- Carries rotor, brake hub, pulley and resolver rotor of a 100 W servo motor, at up to 5,000 rpm.
- Datum: motor flange face at 0, rearward positive.
- Pulley: 12 mm bore, 7 mm deep, its floor against the shaft's end at −13.5; three M3 screws on a 6.8 mm circle reach 6.7 mm in.
- Front bearing 12 × 28 × 8, from −3 to 5, holds the shaft both ways.
- Rotor yoke from 12 to 30 and brake hub from 30 to 42.7: 10 mm bores, keyways for a 3 × 3 key.
- Rear bearing 8 × 16 × 5, from 59.5.
- Resolver rotor from 68 to 72: 6 mm bore with a flat 2.5 mm from the axis, clocked to the key; an M3 screw and washer clamp it.
- Belt pull 76 N at −15.1; thrust 39 N rearward; torque 0.95 N m.
- Between hub and rear bearing, stay under 16 mm diameter.
- 6,000 a year, up to 110 °C.

All seats must run true to each other, so one piece of C45 is turned and its journals are ground. Bending peaks near 10 MPa where the 10 mm seat begins, so the bores on it set the diameters, not strength.

Diameters fall toward the rear from a 16 mm collar: 10, 9.4, 8 and 6 mm. Yoke, hub and rear bearing are pressed on from that end. The collar's front face backs the front bearing, and a circlip in an 11.5 mm groove holds it from the other side. Its rear face stops the yoke at 12 mm.

One keyway from 22 to 38 mm gives yoke and hub 8 mm of key each. The flat on the resolver stub lies on the same side. The stub ends at 71.7 mm, 0.3 mm short of the resolver rotor, so the washer clamps the rotor and not the shaft. The pulley seat is 0.03 mm under 12 mm for a slip fit.

CAD program (CadQuery, mm):

```python
"""Shaft."""

import math
import cadquery as cq

BRACKET_L = 20
LEAD_IN = 0.3
FRONT_BEARING, FRONT_BEARING_AT = (12, 28, 8, 17.1, 17.7), -3  # 6001-2Z C3, located
REAR_BEARING, REAR_BEARING_AT = (8, 16, 5, 10.6, 11), 59.5  # 688-2Z C3, sprung
SHAFT_GROOVE_D, SHAFT_GROOVE_W, SHAFT_CLIP_T = 11.5, 1.1, 1  # DIN 471 12
CLIP_PLAY = 0.04  # the groove is held to the collar's front face by the flank that carries, so that the clip always enters
SHAFT_GROOVE_AT = FRONT_BEARING_AT - SHAFT_CLIP_T - CLIP_PLAY
JOURNAL_PRESS = 0.005  # the middle of k5; the bearings' C3 clearance takes it up
SHEET = 0.5
FRONT_SHEETS = 16
CORE_AT = BRACKET_L - FRONT_SHEETS * SHEET
SEAT_D, SEAT_PRESS, SEAT_END, COLLAR_D, NECK_D, TAIL_NECK_D = 10, 0.02, 42.7, 16, 9.4, 7.9
KEY_W = 3
KEY_L = 16
KEY_AT = 30
KEY_SINK = 1.8
SHAFT_FRONT, SHAFT_END, PULLEY_SEAT_END, SLIP = -13.5, 71.7, -5.5, 0.03
STUB_D, STUB_FLAT, STUB_PLAY, END_THREAD_L = 6, 2.5, 0.01, 7.5
RESOLVER_AT = 68
RESOLVER_L = 4
PULLEY_TURN = 103
CLAMP_CIRCLE = 6.8


def slope(length, degrees):
    return length * math.tan(math.radians(degrees))


def polar(radius, degrees):
    return radius * math.cos(math.radians(degrees)), radius * math.sin(math.radians(degrees))


def on_circle(diameter, angles):
    return [polar(diameter / 2, a) for a in angles]


def section(points):
    """Half a section (radius, z), to be revolved."""
    return cq.Workplane("XZ").polyline(points).close()


CLAMP_PLACES = on_circle(CLAMP_CIRCLE, [PULLEY_TURN + a for a in range(0, 360, 120)])
THREADS = {2: (0.4, 1.6), 2.5: (0.45, 2.05), 3: (0.5, 2.5), 4: (0.7, 3.3)}
DRILL_POINT = 140


def drilled_depth(d, depth):
    """The full diameter of a tap drill runs 2.5 pitches past the thread."""
    return round(depth + 2.5 * THREADS[d][0], 1)


def tapped(d, depth):
    """A blind thread from z = 0 down, with the drill's point."""
    core, deep = THREADS[d][1] / 2, drilled_depth(d, depth)
    return section([(0, 0), (d / 2, 0), (d / 2, -depth), (core, -depth), (core, -deep), (0, -deep - slope(core, 90 - DRILL_POINT / 2))]).revolve(360, (0, 0, 0), (0, 1, 0))


BEARING_END = FRONT_BEARING_AT + FRONT_BEARING[2]


def shaft_contour(spare=0):
    """From the pulley's end to the resolver's; spare stays on the journals for grinding."""
    pulley, front, seat = (FRONT_BEARING[0] - SLIP) / 2 + spare, (FRONT_BEARING[0] + JOURNAL_PRESS) / 2 + spare, (SEAT_D + SEAT_PRESS) / 2 + spare
    collar, neck, rear, tail, stub = COLLAR_D / 2, NECK_D / 2, (REAR_BEARING[0] + JOURNAL_PRESS) / 2 + spare, TAIL_NECK_D / 2, (STUB_D - STUB_PLAY) / 2 + spare
    rear_end = REAR_BEARING_AT + REAR_BEARING[2]
    return [(pulley - 0.5, SHAFT_FRONT), (pulley, SHAFT_FRONT + 0.5), (pulley, PULLEY_SEAT_END), (front, PULLEY_SEAT_END + 0.3), (front, BEARING_END),
            (collar - LEAD_IN, BEARING_END), (collar, BEARING_END + LEAD_IN), (collar, CORE_AT - LEAD_IN), (collar - LEAD_IN, CORE_AT), (seat, CORE_AT), (seat, SEAT_END), (neck, SEAT_END + 1),
            (neck, REAR_BEARING_AT), (rear, REAR_BEARING_AT), (rear, rear_end), (tail, rear_end + 0.5), (tail, RESOLVER_AT), (stub, RESOLVER_AT), (stub, SHAFT_END - LEAD_IN), (stub - LEAD_IN, SHAFT_END)]


shaft = section([(0, SHAFT_FRONT), *shaft_contour(), (0, SHAFT_END)]).revolve(360, (0, 0, 0), (0, 1, 0))

groove = cq.Workplane("XY").workplane(offset=SHAFT_GROOVE_AT).circle(COLLAR_D / 2).circle(SHAFT_GROOVE_D / 2).extrude(SHAFT_GROOVE_W)
shaft = shaft.cut(groove)

keyway = cq.Workplane("XZ").workplane(offset=KEY_SINK - SEAT_D / 2).center(0, KEY_AT).slot2D(KEY_L, KEY_W, 90).extrude(-KEY_W)
shaft = shaft.cut(keyway)

# flat that clocks the resolver to the magnets
flat = cq.Workplane("XY").box(STUB_D, 1, RESOLVER_L, centered=(True, False, False)).translate((0, STUB_FLAT, RESOLVER_AT))
shaft = shaft.cut(flat)

thread = tapped(3, END_THREAD_L)
shaft = shaft.cut(thread.translate((0, 0, SHAFT_END)))
clamp_thread = thread.rotate((0, 0, 0), (1, 0, 0), 180)
for x, y in CLAMP_PLACES:
    shaft = shaft.cut(clamp_thread.translate((x, y, SHAFT_FRONT)))

result = shaft
```
